- Lower frame member of a quadcopter, tying four arm sockets together. Datum: aircraft centre; arms at 0, 90, 180 and 270°, R along each.
- Each socket: two 3.96 mm pegs, 1.5 high, at R106, ±7; M3 screws at R111.5, ±8.5. A belly screw passes at R106, 0.
- Battery cradle: M3 at (46, 12), (12, 46), (−46, −12), (−12, −46).
- Board below: standoffs with 4.2 mm shanks at (±20, ±20).
- Range sensor at (75, 0): 11 mm snout, M3 at ±9.5 along x.
- Camera spacers, 6 mm, at (0, 65) and (0, 79), swaying 2 mm.
- Aerial necks, 4 mm, at (42, ±21).
- Leads pass at R94.5 on every arm and at (56, 0), (0, −56), (−61, 0); soldered lead ends, 3.2 mm, stand at (−29, ±3.6).
- A 14 mm wide rib rises at 135°, from 47.2 outward.
- Room along the arms: 34 wide.
- Each socket pulls outward with 186 N. Dew. 40 a year.

Everything here is a hole pattern in one plane, so a flat laser-cut plate does the job without tooling. The pegs are 1.5 mm high, and 1.5 mm sheet lets them finish flush.

The plan is a cross with 32 mm arms, inside the 34 mm room, and 63 mm radii between them. The weakest arm section runs through the peg and belly-screw holes: 186 / (18.5 × 1.5) = 6.7 MPa. 6061-T6 is ample. The ends narrow to 24 mm at the sockets.

Peg holes are reamed to 4 mm, because they set each arm's direction; the screws only clamp, through 3.4 mm holes. The standoff holes are reamed too, for self-clinching shanks.

Lead windows are 10 x 12 mm with 3 mm corners, which accept edge trim. The camera spacers get 10 mm holes, for 2 mm of sway all round. A notch clears the rib at 135°. There is a 40 mm opening in the middle. Anodising protects it from dew.

CAD program (CadQuery, mm):

```python
"""Lower plate."""

import math
import cadquery as cq

ARMS = (0, 90, 180, 270)
TAIL = 135
LOBE_HALF = 20.5
WAIST_CENTRE = 79  # all waist arcs are struck from (79, 79) and its images
SHELL_GAP = 0.3
TAIL_TAB = 14
TAIL_RIB = 6
M3_CLEAR = 3.4
SOCKET_R = 103
BLOCK_LENGTH = 12
BLOCK_HALF = 12
PLATE_SCREWS = [(8.5, -8.5), (8.5, 8.5)]
PEG_X = 3
PEG_Y = 7
PEG_D = 4
AERIAL_U = WAIST_CENTRE * math.sqrt(2) - (WAIST_CENTRE - LOBE_HALF)
SHEET = 1.5
PLATE_END = SOCKET_R + BLOCK_LENGTH - 0.2
LOWER_HALF = 16
PLATE_TAPER = 12
WINDOW = (10, 12)
WINDOW_CORNER = 3
PLUG_WINDOW_R, LOOM_WINDOW_R, BATTERY_WINDOW_R = 94.5, 56, 61
POSTS = [(46, 12), (12, 46), (-46, -12), (-12, -46)]
XT60 = (8.2, 15.6)
UNIT_SCREWS = [(-7, 0), (7, 0)]
HUNG_R = 72
SPACER_D = 6
SWAY = 2
CAMERA_ARM, COMPUTER_ARM, RANGE_ARM, RADIO_ARM = 90, 270, 0, 180
RANGE_R = 75
RANGE_SNOUT = 11
RANGE_SCREWS = [(-9.5, 0), (9.5, 0)]
RECEIVER_AERIALS = [(42, 21), (42, -21)]
ROD_NECK = 4
BOARD_GRID = 40
STANDOFF_D = 4.2
BATTERY_PAD = (-29, 3.6)


def lobe_places(points, arms=ARMS):
    return [
        cq.Location((0, 0, 0), (0, 0, 1), a) * cq.Location((x, y, 0))
        for a in arms
        for x, y in points
    ]


def peg_holes():
    return lobe_places([(SOCKET_R + PEG_X, side * PEG_Y) for side in (1, -1)])


def lower_windows():
    return [
        *lobe_places([(PLUG_WINDOW_R, 0)]),
        *lobe_places([(LOOM_WINDOW_R, 0)], (RANGE_ARM, COMPUTER_ARM)),
        *lobe_places([(BATTERY_WINDOW_R, 0)], [RADIO_ARM]),
    ]


def rounded_windows(places, length, width, corner):
    return (
        cq.Workplane("XY")
        .pushPoints(places)
        .rect(length, width)
        .extrude(SHEET)
        .edges("|Z")
        .fillet(corner)
    )


def plate_outline(half):
    """A cross whose ends narrow to the sockets' blocks, with the holes for the sockets' screws and pegs and the cradle's screws."""
    shoulder = PLATE_END - PLATE_TAPER
    bar = (
        cq.Workplane("XY")
        .polyline([
            (PLATE_END, -BLOCK_HALF),
            (PLATE_END, BLOCK_HALF),
            (shoulder, half),
            (-shoulder, half),
            (-PLATE_END, BLOCK_HALF),
            (-PLATE_END, -BLOCK_HALF),
            (-shoulder, -half),
            (shoulder, -half),
        ])
        .close()
        .extrude(SHEET)
    )
    return (
        bar.union(bar.rotate((0, 0, 0), (0, 0, 1), 90))
        .edges("|Z")
        .filter(lambda e: max(abs(e.Center().x), abs(e.Center().y)) < half + 0.1)
        .fillet(WAIST_CENTRE - half)
        .edges("|Z")
        .filter(lambda e: max(abs(e.Center().x), abs(e.Center().y)) > PLATE_END - 0.1)
        .fillet(2)
        .pushPoints([*lobe_places([(SOCKET_R + x, y) for x, y in PLATE_SCREWS]), *lobe_places(POSTS, [0])])
        .circle(M3_CLEAR / 2)
        .cutBlind(SHEET)
        .pushPoints(peg_holes())
        .circle(PEG_D / 2)
        .cutBlind(SHEET)
    )


plate = (
    cq.Workplane("XY")
    .add(plate_outline(LOWER_HALF).val())
    .pushPoints([
        *lobe_places([(RANGE_R + x, y) for x, y in RANGE_SCREWS], [RANGE_ARM]),
        *lobe_places([(SOCKET_R + PEG_X, 0)]),
    ])
    .circle(M3_CLEAR / 2)
    .cutBlind(SHEET)
    .pushPoints([(0, 0)])
    .rarray(BOARD_GRID, BOARD_GRID, 2, 2)  # self-clinching standoffs
    .circle(STANDOFF_D / 2)
    .cutBlind(SHEET)
    .pushPoints(lobe_places([(RANGE_R, 0)], [RANGE_ARM]))
    .circle(RANGE_SNOUT / 2 + 0.5)
    .cutBlind(SHEET)
    .pushPoints(lobe_places([(HUNG_R + x, y) for x, y in UNIT_SCREWS], [CAMERA_ARM]))
    .circle(SPACER_D / 2 + SWAY)
    .cutBlind(SHEET)
    .pushPoints(RECEIVER_AERIALS)
    .circle(ROD_NECK / 2)
    .cutBlind(SHEET)
    .cut(rounded_windows(lower_windows(), *WINDOW, WINDOW_CORNER))
    # room over the soldered ends of the battery's leads
    .cut(rounded_windows([(BATTERY_PAD[0], 0)], WINDOW[0], XT60[1], WINDOW_CORNER))
    # for the rib of the belly's tail tab
    .cut(rounded_windows(lobe_places([(AERIAL_U, 0)], [TAIL]), 2 * (TAIL_RIB + SHELL_GAP), TAIL_TAB + 2, 1))
    .pushPoints([(0, 0)])
    .circle(BOARD_GRID / 2)
    .cutBlind(SHEET)
)

result = plate
```
